Inside a glass sphere of 202 mm inner radius, which shrinks 0.9 mm at depth, this piece carries the electronics of an underwater vehicle, 3.7 kg in all. It rests on four mounts whose tops lie 10 mm below the equator, with 4.2 mm screws at 182 mm radius, on the diagonals. From the sphere's axis, on top: a navigation unit's brackets, M4 at x = 81 and −111, y = 45 and −35; a circuit board on M3 posts at x = 0 and ±95.5, y = −94.5 and −149.5; a converter, M4 at (140, −15) and (140, 35); a drying can, M4 at (−152, 15). Hung below: a computer, M3 at (−42.9, ±40), (42.9, 36.2) and (42.9, −37.5). Cables pass between the two sides. A crane's snatch doubles the load. Four a year.

Everything fastens to one level, so a flat disc does the job, with no bends to get wrong. Laser-cut 5052 sheet needs no tooling, and at four a year a changed hole costs only a new file.

The disc is 392 mm across. At its height the glass leaves nearly 6 mm all round, and almost 5 mm once the sphere has shrunk. It is 4 mm thick: under 73 N in the middle a solid disc sags about 0.3 mm, and the openings add a little. That thickness also takes M4 and M3 threads for the brackets and posts, which are then fitted from above. The converter, can and computer have threads of their own and get clearance holes.

Two slots of 150 by 26 mm and four 32 mm holes let cables and air through.

The model, in OpenSCAD:

```openscad
// Chassis. Its origin is on the sphere's axis, in the disc's top face, 6 mm below the equator; z points up.

$fn = 96;

CHASSIS_R = 196;
CHASSIS_T = 4;
MOUNT_R = 182;
INS_AT = [-15, 5, 85];
INS_SIZE = [150, 140, 90];
BRACKET_FOOT = 30;
POWER_BOARD = [200, 64];
POWER_AT = [0, -122];
BOARD_INSET = 4.5;
STACK_HOLES = [[-42.9, -40], [-42.9, 40], [42.9, -36.2], [42.9, 37.5]];
CONVERTER_AT = [140, 10];
DRYER_AT = [-152, 15];
CLEARANCE_M3 = 3.4;
CLEARANCE_M4 = 4.5;
SIDES = [-1, 1];

CHASSIS_SCREWS = [for (a = [45 : 90 : 315]) MOUNT_R * [cos(a), sin(a)]];
BRACKET_SCREWS = [for (side = SIDES, y = [-40, 40])
    [INS_AT[0] + side * (INS_SIZE[0] / 2 + BRACKET_FOOT - 9), INS_AT[1] + y]];
POWER_SEATS = [for (i = [-1, 0, 1], j = SIDES)
    POWER_AT + [i * (POWER_BOARD[0] / 2 - BOARD_INSET), j * (POWER_BOARD[1] / 2 - BOARD_INSET)]];
STACK_SCREWS = [for (p = STACK_HOLES) [p[0], -p[1]]];
UNDER_SCREWS = [CONVERTER_AT - [0, 25], CONVERTER_AT + [0, 25], DRYER_AT];

module holes(seats, d) {
    for (p = seats)
        translate(p) circle(d = d);
}

module slot(length, width) {
    hull()
        for (side = SIDES)
            translate([side * (length - width) / 2, 0]) circle(d = width);
}

module chassis() {
    translate([0, 0, -CHASSIS_T])
        linear_extrude(height = CHASSIS_T)
            difference() {
                circle(CHASSIS_R, $fn = 360);
                for (y = [135, -68])
                    translate([0, y]) slot(150, 26);
                for (i = SIDES, j = SIDES)
                    translate([i * 290 / 2, j * 130 / 2]) circle(16);
                holes(concat(CHASSIS_SCREWS, UNDER_SCREWS), CLEARANCE_M4);
                holes(STACK_SCREWS, CLEARANCE_M3);
                holes(BRACKET_SCREWS, 4);
                holes(POWER_SEATS, 3);
            }
}

chassis();
```
